At the tail of a small camera aircraft with metal plates, a video aerial needs a firm place outside the metal, pointing up and back. Two standoffs, 4.5 mm round and 25 mm apart, offer the 16 mm directly below the top plate, whose edge lies 3.5 mm behind their axes. The aerial weighs 10 g with its centre of mass 40 mm from its SMA socket (1/4-36 thread, 9 mm flange behind, 9.2 mm nut in front, clamping up to 3.5 mm), sees 40 m/s² in a pull-up and is often knocked; the yearly need is 200.

Knocks matter more than flight here. A pull-up bends the shelf with only 0.01 × 40 × 40 = 16 N·mm.

A bridge between two sleeves carries a shelf that slopes down and back at 45°. The socket sits in a 6.5 mm hole 10.5 mm behind the standoffs, so the nut clears the top plate's edge.

The shelf is 3 mm thick under the nut, within the socket's clamping range. Across the hole 7.3 mm of width remains, or 11 mm³ of section modulus. At 45 MPa that alone bears about 0.5 N·m. The shelf also thickens by 3 mm toward its root, round a 9.6 mm pocket for the flange.

The sleeves fill the 16 mm of free standoff. Bored 4.4 mm and slit toward the bay, they grip without screws. PA12 is tough enough for that spring. It is powder printed with the sleeves upright, which keeps the bores round and lets them flex along the layers.

The part in CadQuery (millimetres):

```python
"""Antenna mount. The origin lies in its top face, midway between the tail standoffs."""

from math import cos, radians, sin
import cadquery as cq

BAY_H = 25
POST_Y = 12.5
POST_D = 4.5
SLEEVE_D = 7.2
SLEEVE_GRIP = POST_D - 0.1
SLIT_W = 0.8
LEAD_IN = 0.4
STAY_H = 9
SLEEVE_H = BAY_H - STAY_H
BRIDGE_T = 4.5
SHELF_X = 6.4
SHELF_SLOPE = 45
SHELF_L = 12
SHELF_T = 3
SHELF_ROOT_W = 18.6
SHELF_TIP_W = 8.6
SHELF_R = 1.5
SHELF_BLEND_R = 4
SHELF_EDGE_R = 0.6
GUSSET_T = 3  # the shelf thickens toward its root, round a pocket for the socket's flange
FLANGE_ROOM_D = 9.6
AERIAL_AT = 5.8
AERIAL_D = 6.5


down = cq.Vector(-cos(radians(SHELF_SLOPE)), 0, -sin(radians(SHELF_SLOPE)))
shelf = cq.Plane(origin=(-SHELF_X, 0, 0), xDir=down, normal=(down.z, 0, -down.x))
posts = [(0, POST_Y), (0, -POST_Y)]


def side_point(along, under):
    point = shelf.toWorldCoords((along, 0, -under))
    return point.x, point.z


# Bridge and sloping shelf, seen from the side
root = side_point(0, SHELF_T + GUSSET_T)
mount = (
    cq.Workplane("XZ", origin=(0, POST_Y, 0))
    .polyline([
        (BRIDGE_T / 2, 0),
        side_point(0, 0),
        side_point(SHELF_L, 0),
        side_point(SHELF_L, SHELF_T),
        root,
        (BRIDGE_T / 2, root[1]),
    ])
    .close()
    .extrude(2 * POST_Y)
    .edges(cq.NearestToPointSelector((-SHELF_X, 0, 0)))
    .fillet(SHELF_BLEND_R)
    .edges(cq.NearestToPointSelector((root[0], 0, root[1])))
    .fillet(SHELF_R)
)

# The shelf's outline, which runs on into the sleeves
behind, spread = SHELF_L, SHELF_ROOT_W - SHELF_TIP_W / 2
outline = (
    cq.Sketch()
    .polygon([
        (-behind, -spread),
        (SHELF_L, -SHELF_TIP_W / 2),
        (SHELF_L, SHELF_TIP_W / 2),
        (-behind, spread),
        (-behind, -spread),
    ])
    .vertices(">X")
    .fillet(SHELF_R)
)
mount = (
    mount.intersect(cq.Workplane(shelf).placeSketch(outline).extrude(-SHELF_L))
    .edges(cq.NearestToPointSelector(shelf.toWorldCoords((SHELF_L, 0, 0)).toTuple()))
    .fillet(SHELF_EDGE_R)
)

# Hole for the video aerial's socket, and room for its flange
mount = mount.cut(
    cq.Workplane(shelf).moveTo(AERIAL_AT, 0).circle(AERIAL_D / 2).extrude(-SHELF_T)
).cut(
    cq.Workplane(shelf)
    .workplane(offset=-SHELF_T)
    .moveTo(AERIAL_AT, 0)
    .circle(FLANGE_ROOM_D / 2)
    .extrude(-GUSSET_T)
)

# Sleeves, slit toward the bay
mount = (
    mount.union(cq.Workplane("XY").pushPoints(posts).circle(SLEEVE_D / 2).extrude(-SLEEVE_H))
    .cut(cq.Workplane("XY").pushPoints(posts).circle(SLEEVE_GRIP / 2).extrude(-SLEEVE_H))
    .faces("<Z")
    .edges(cq.selectors.RadiusNthSelector(0))
    .chamfer(LEAD_IN)
    .cut(
        cq.Workplane("XY", origin=(SLEEVE_D / 2, 0, 0))
        .pushPoints(posts)
        .rect(SLEEVE_D, SLIT_W)
        .extrude(-SLEEVE_H)
    )
)

result = mount
```
